Two sealed 6202 ball bearings sit on the 15 mm shaft of a hand corn sheller. We need the piece that keeps their inner rings apart while the hub nut clamps the whole stack endwise with about 14 kN. The facing sides of the two inner rings are 37 mm apart, and each ring is 21.4 mm across outside. The piece turns with the shaft and must not touch the seals or the outer rings, which stand still. It sits inside a closed boss, so it sees little damp. Quantity: 4,000 a year, one in each machine.

This is a plain tube in compression, so what counts is its area and its end faces. I use S355 steel tube, 20 mm outside and 16 mm inside, parted off and faced to 37 mm.

The section is π/4 × (20² − 16²) = 113 mm², so 14 kN gives about 125 MPa, well under the steel's 355 MPa yield. The outside stays 0.7 mm within the edge of the inner rings, clear of the seals. The bore leaves 0.5 mm all round the shaft, so the tube slides on without scraping the journals.

The ends must be square and parallel, or the clamp would tilt the rings. Blackening is enough protection inside the boss.

CAD program (OpenSCAD, mm):

```openscad
// Spacer.

$fn = 96;

boss_y = [19, 78];
bearing_w = 11;
spacer_d = 20;
spacer_bore = 16;
spacer_l = boss_y[1] - boss_y[0] - 2 * bearing_w;
eps = 0.01;

module tube(outside, bore, length) {
    difference() {
        cylinder(d = outside, h = length);
        translate([0, 0, -eps])
            cylinder(d = bore, h = length + 2 * eps);
    }
}

tube(spacer_d, spacer_bore, spacer_l);
```
